A ball screw is held by two bearings on its 10 mm journal, and an M10 x 1 nut has to clamp their inner rings. The nut can't do this directly: it is 16 mm across flats, while the inner ring is only 13.8 mm outside, and a 3 mm cap with a 19 mm hole lies against the outer ring. Counted from the bearing's outer face, the thread starts at 2 mm and ends at 10; the nut is 5 mm high. The piece between them turns with the screw and carries up to 180 N of thrust besides the clamping force. Twenty are needed a year.

The spacer should touch the inner ring and nothing else. Its outside is therefore 13.6 mm, just under the ring's 13.8, and it clears the cap's hole by 2.7 mm all round.

Its length follows from the cap and the thread. At 4 mm the nut stands 1 mm outside the 3 mm cap, where a spanner reaches it, and 4 + 5 = 9 mm still lies short of the thread's end at 10 mm.

It is turned from stainless 303 bar and faced on both sides, because faces out of parallel would bend the journal when the nut is tightened. The 10.1 mm bore slides over journal and thread. Thrust alone presses the end faces with 180 / 52.6 = 3.4 MPa.

The model, in build123d:

```python
"""Screw spacer."""

from build123d import *

CENTRE = [(0, 0)]
SPACER_L = 4
SPACER_BORE = 10.1
SPACER = [(13, 0), (13.6, 0.3), (13.6, SPACER_L - 0.3), (13, SPACER_L)]
SIDES = {"+X": (1, 0, 0), "-X": (-1, 0, 0), "+Y": (0, 1, 0), "-Y": (0, -1, 0), "+Z": (0, 0, 1), "-Z": (0, 0, -1)}
HIGH = (Align.CENTER, Align.CENTER, Align.MAX)
CUT = Mode.SUBTRACT


def spots(side, level, points=CENTRE, frame=Pos()):
    """Places on the face that looks toward side, each with its z pointing out of that face. points: the other two coordinates."""
    k = "XYZ".index(side[1])
    return [frame * Plane((*p[:k], level, *p[k:]), x_dir=(0, 1, 0) if k == 0 else (1, 0, 0), z_dir=SIDES[side]).location for p in points]


def drill(places, d, depth):
    with Locations(*places):
        Cylinder(d / 2, depth, align=HIGH, mode=CUT)


def outline(corners, plane=Plane.XY):
    """A sketch through corners (u, v) or (u, v, radius)."""
    with BuildSketch(plane) as sketch:
        with BuildLine():
            Polyline(*[c[:2] for c in corners], close=True)
        make_face()
        for u, v, radius in [c for c in corners if len(c) == 3 and c[2]]:
            fillet(sketch.vertices().sort_by_distance((u, v, 0))[0], radius)
    return sketch.sketch


def turned(profile):
    """The half section of a round piece whose outside runs through (diameter, height)."""
    return outline([(0, profile[0][1]), *[(d / 2, z) for d, z in profile], (0, profile[-1][1])], Plane.XZ)


with BuildPart() as part:
    revolve(turned(SPACER), Axis.Z)
    drill(spots("-Z", 0), SPACER_BORE, SPACER_L)

result = part.part
```
